- Where: across a shallow roof tray of an air shower, under a removable cover of 0.8 mm sheet
- Tray: inner walls 1214.6 mm apart; the floor is 1.2 mm sheet
- Cover: its underside lies 68 mm above the tray's floor and rests on this part. M4 screws come down through it at ±400 mm from mid-span, on one straight line. Its rim, turned down all round, stands 2 mm inside the tray's walls and ends 56.8 mm above the floor
- Cables cross at 200 mm from mid-span, 16 mm above the floor, in a snap-in bushing for a 20 mm hole
- Load: a fitter kneels on the cover over this part, 800 N at any point
- Dry, indoors
- 480 a year

An 800 N knee in the middle of a 1214 mm span gives 243 N m. To carry that with little weight I use the full 68 mm of height: a Z section folded from 1.0 mm stainless 304.

Its section modulus is about 2050 mm³, so mid-span sees 118 MPa. At the cable hole, with the knee over it, the rib's own section reaches about 140. Yield is 205, and the tray's floor, welded to the foot, helps further.

Both sums hold only while the rib can't bend sideways, as a Z does under a load along its web. Free to do so, it would reach about 230 at mid-span and yield. The welded foot and the screwed cover hold it, so the cover has to be screwed down before anyone kneels there.

The foot is 20 wide for spot welds. The top flange is 25 wide over all; the 24 beside the web are centred on the screw line, so the web stands 12 mm to one side and leaves room for pressed-in M4 nuts in 5.4 mm holes.

At each end a tab, 48 high, turns along the tray's wall and is welded there. It passes the load into the wall instead of leaving it to the tray's thin floor.

The model, in build123d:

```python
"""Roof rib. A Z section with a tab at each end for the tray's walls; the cover's screws lie on y = 0."""

import math
from itertools import cycle, pairwise
from build123d import *

WIDTH = 1720
BOX, ROOF = 250, 70  # thickness of the boxes on both sides of the tray; height of the tray
HALF = WIDTH / 2 - BOX
LIGHT = 0.8
THIN = 1.0
SKIN = 1.2
LIP = 20
CLINCH_HOLE = {4: 5.4, 6: 8.7}
SPACER_HEAD = {5: (10, 1), 6: (13, 1.5)}  # diameter and thickness of rivet-nut heads, by thread; the M6 ones stand between the tray and the boxes beside it
FRAME_X, ROOF_X = (HALF - SPACER_HEAD[d][1] for d in (5, 6))
RIB_L = 1200
RIB_FLANGE = 24
COVER_SCREW_X = (-400, 400)
RIB_TAB_Z = 6
RIB_TAB_H = 48
LOCK_WAY_D = 20
RIB_WAY_X = 200
RIB_WAY_Z = 16
X, Y, Z = Vector(1, 0, 0), Vector(0, 1, 0), Vector(0, 0, 1)


def facing(way, x=0, y=0, z=0):
    """A place whose z axis points the given way."""
    return Location(Plane((x, y, z), x_dir=Y if way.X else X, z_dir=way))


def holes(places, d, depth):
    with Locations(*places):
        Hole(d / 2, depth)


def strip(start, heading, steps, t):
    """Section of a bent sheet. One face follows the steps, each a length or (radius, turn); the metal lies to its left."""
    at, way = Vector(*start), X.rotate(Axis.Z, heading)
    with BuildSketch() as section:
        with BuildLine():
            Line(at, at + Z.cross(way) * t)
            for step in steps:
                faces = (at, at + Z.cross(way) * t)
                if isinstance(step, tuple):
                    radius, turn = step
                    centre = at + Z.cross(way) * math.copysign(radius, turn)
                    for point in faces:
                        ThreePointArc(*[centre + (point - centre).rotate(Axis.Z, turn * k / 2) for k in range(3)])
                    at, way = centre + (at - centre).rotate(Axis.Z, turn), way.rotate(Axis.Z, turn)
                else:
                    for point in faces:
                        Line(point, point + way * step)
                    at += way * step
            Line(at, at + Z.cross(way) * t)
        make_face()
    return section.sketch


def folded(points, t, *radii):
    """The same, from the sharp corners of that face and their inside radii, which are one thickness if left out."""
    legs = [Vector(*b) - Vector(*a) for a, b in pairwise(points)]
    steps, used = [], 0
    for (leg, after), radius in zip(pairwise(legs), cycle(radii or [t])):
        turn = math.atan2(leg.cross(after).Z, leg.dot(after))
        r = radius + t * (turn > 0)
        setback = r * abs(math.tan(turn / 2))
        steps += [leg.length - used - setback, (r, math.degrees(turn))]
        used = setback
    return strip(points[0], math.degrees(math.atan2(legs[0].Y, legs[0].X)), [*steps, legs[-1].length - used], t)


def length_of(section, length):
    """A section, drawn in y and z, that runs along x."""
    with BuildPart() as piece:
        extrude(Plane.YZ * section, length / 2, both=True)
    return piece.part


RIB_WAY = facing(Y, RIB_WAY_X, -RIB_FLANGE / 2, RIB_WAY_Z)

web, top = -RIB_FLANGE / 2, ROOF - SKIN - THIN - LIGHT
with BuildPart() as piece:
    add(length_of(folded([(web - LIP, 0), (web, 0), (web, top), (-web, top)], THIN), RIB_L))
    tab = folded([(ROOF_X - SKIN - THIN, web + LIP), (ROOF_X - SKIN - THIN, web), (RIB_L / 2, web)], THIN)
    mirror(extrude(Plane.XY.offset(RIB_TAB_Z) * tab, RIB_TAB_H, dir=Z), about=Plane.YZ)
    holes([Pos(x, 0, top) for x in COVER_SCREW_X], CLINCH_HOLE[4], THIN)
    holes([RIB_WAY], LOCK_WAY_D, THIN)

result = piece.part
```
